Under the flat belly of a small quadcopter, a 45 g battery of 63 x 16 x 21 mm lies lengthwise and is pulled up by a strap with about 10 N; something must keep it from sliding and hold it off the screw heads. Measured from the belly's centre (y aft), M2 heads 3.6 mm across and 1.2 mm high stand at (±8, ±8), an M3 head 6 mm across and 1 mm high at (0, 20), the strap's slots begin at x = ±6, and a slot in the belly ends at y = -10.5. The craft flies in dust and cut grass, and 500 are built a year.

Rubber grips the battery's wrapper and gives a little under a knock, so I use self-adhesive EPDM sheet, cut on a steel-rule die. The sheet is 2 mm thick, which keeps the battery 2 - 1.2 = 0.8 mm off the M2 heads.

The width is 12 mm. Its edges then meet the strap slots at x = ±6 and pass the M2 heads, which begin at 6.2. The length is 26 mm, placed from y = -10 to 16: 0.5 mm behind the belly's slot and 1 mm ahead of the M3 head. The strap's 10 N spreads over about 310 mm², or 0.03 MPa, which hardly squeezes the rubber.

The corners have a 2 mm radius, which the steel rule can be bent to and which is slower to peel than a sharp corner.

The model, in OpenSCAD:

```openscad
// Battery pad. Its origin is the middle of the face on the battery, 3 mm aft of the belly's centre; z points up to the belly.

$fn = 96;

pad = [12, 26, 2];
pad_corner = 2;

linear_extrude(pad[2])
    offset(r = pad_corner)
        square([pad[0] - 2 * pad_corner, pad[1] - 2 * pad_corner], center = true);
```
